- Joins a humanoid's sole to its ankle and turns ±30° about the fore-and-aft roll axis. Datum: where the roll and pitch axes cross.
- Behind: a servo horn, face at 56.5 mm, 22 mm across, four M2 threads on a 16 mm circle and a centre screw.
- In front: a bronze idler bush with a 7 mm press spigot; its shoulder seats on a face 29 mm ahead.
- Below: the sole's top, 25 mm down, with M3 screws coming up at 8 mm to either side, 17 mm ahead and 35 mm behind.
- The shin's two ends, 24.5 mm to each side and 11 mm in radius about the pitch axis, dip towards the sole as the ankle rolls.
- Stalled servo: 2.83 N m. Landing: 65 N.
- Indoor use, 24 a year.

Two upright faces and a flat base make a U, so this is one laser-cut strip with two folds. Aluminium 5052-H32 takes the tight bends.

The stalled servo twists the base between the rear cheek and the rear screws. At 30 mm wide and 2 mm thick the shear stress is 2830 / (30 × 2² / 3) = 71 MPa. With 1.5 mm sheet it would be 126 MPa, above the roughly 110 MPa at which this alloy yields in shear.

At 30° of roll the shin's end dips to 24.5 sin 30° + 11 cos 30° = 21.8 mm below the axis. The base's upper face is at 23 mm, so it clears.

The cheeks are rounded at 15 mm about the axis. The 7 mm pivots are reamed after folding, each from its own side. Clinch nuts in the base let the sole be screwed on from below. A 14 mm wide slot between them saves about 2.5 g.

The part in build123d (millimetres):

```python
"""Foot bracket."""

from math import cos, radians, sin, sqrt
from build123d import *

thick = 2
through = 150
m2_hole = 2.2
clinch_hole = 4.2  # self-clinching nuts and standoffs M3
servo_face = 17
horn_circle = 16
horn_face = 23
pivot_hole = 7
idler_gap = horn_face - servo_face
block_front = 23
roll_servo_y = 33.5
roll_horn_y = roll_servo_y + horn_face
foot_offset = (13.5, 9)  # the plate's middle from the ankle: outward, rearward
foot_screws = [(x, y) for x in (-8, 8) for y in (-26, 26)]
bracket_half = 15
ankle_h = 25
foot_bracket_slot = ((0, -2), (0, 20), 14)  # ends and width


def rounded(points):
    """A polygon whose corners (x, y, radius) are rounded."""
    with BuildSketch() as sketch:
        Polygon(*[p[:2] for p in points], align=None)
        for x, y, radius in (p for p in points if len(p) > 2):
            fillet(sketch.vertices().sort_by_distance((x, y, 0))[0], radius)
    return sketch.sketch


def belt(circles):
    """The outline that runs anticlockwise round circles (x, y, radius); radius 0 is a sharp corner, a negative one hollow."""
    runs = []
    for (x0, y0, r0), (x1, y1, r1) in zip(circles, circles[1:] + circles[:1]):
        span = Vector(x1 - x0, y1 - y0)
        way, lean = span.normalized(), (r0 - r1) / span.length
        out = way * lean + Vector(way.Y, -way.X) * sqrt(1 - lean**2)
        runs.append((Vector(x0, y0) + out * r0, Vector(x1, y1) + out * r1))
    with BuildSketch() as sketch:
        with BuildLine():
            for (start, end), (onward, _) in zip(runs, runs[1:] + runs[:1]):
                Line(start, end)
                if (onward - end).length > 1e-6:
                    TangentArc(end, onward, tangent=end - start)
        make_face()
    return sketch.sketch


def strip(corners, t):
    """The section of a folded sheet: the corners of one face, with the metal on their left."""
    points = [Vector(c) for c in corners]
    ways = [(b - a).normalized() for a, b in zip(points, points[1:])]
    lefts = [Vector(-w.Y, w.X) for w in ways]
    mitres = [lefts[0], *[(a + b) / (1 + a.dot(b)) for a, b in zip(lefts, lefts[1:])], lefts[-1]]
    radii = [(), *[(2 * t, t) if a.cross(b).Z > 0 else (t, 2 * t) for a, b in zip(ways, ways[1:])], ()]
    near = [(p.X, p.Y, *r[:1]) for p, r in zip(points, radii)]
    far = [(p.X + t * m.X, p.Y + t * m.Y, *r[1:]) for p, m, r in zip(points, mitres, radii)]
    return rounded(near + far[::-1])


def holes(d, spots):
    with BuildSketch() as sketch:
        with Locations(*spots):
            Circle(d / 2)
    return sketch.sketch


def ring(circle, count=4):
    return [(circle / 2 * cos(radians(360 * k / count)), circle / 2 * sin(radians(360 * k / count))) for k in range(count)]


def horn_holes(centre=pivot_hole):
    """The standard horn's face: four M2 on a circle of 16, round a pilot hole."""
    return holes(centre, [(0, 0)]) + holes(m2_hole, ring(horn_circle))


def slot(a, b, width):
    with BuildSketch() as sketch:
        SlotCenterPoint(((a[0] + b[0]) / 2, (a[1] + b[1]) / 2), b, width)
    return sketch.sketch


def at_x(x):
    """For sketches in y and z that grow toward +x."""
    return Plane.YZ.offset(x)


def at_y(y):
    """For sketches in x and z that grow toward -y."""
    return Plane.XZ.offset(-y)


CUT = dict(amount=through, both=True, mode=Mode.SUBTRACT)
TRIM = dict(amount=through, both=True, mode=Mode.INTERSECT)

front, back = -(block_front + idler_gap + thick), roll_horn_y + thick
with BuildPart() as bracket:
    extrude(at_x(-bracket_half) * strip([(front, bracket_half + 1), (front, -ankle_h), (back, -ankle_h), (back, bracket_half + 1)], thick), amount=2 * bracket_half)
    extrude(at_y(0) * belt([(0, 0, bracket_half), (-bracket_half, -ankle_h, 0), (bracket_half, -ankle_h, 0)]), **TRIM)
    extrude(at_y(front + thick) * holes(pivot_hole, [(0, 0)]), amount=thick, mode=Mode.SUBTRACT)
    extrude(at_y(back) * horn_holes(), amount=thick, mode=Mode.SUBTRACT)
    extrude(holes(clinch_hole, [(x, y + foot_offset[1]) for x, y in foot_screws]), **CUT)
    extrude(slot(*foot_bracket_slot), **CUT)

result = bracket.part
```
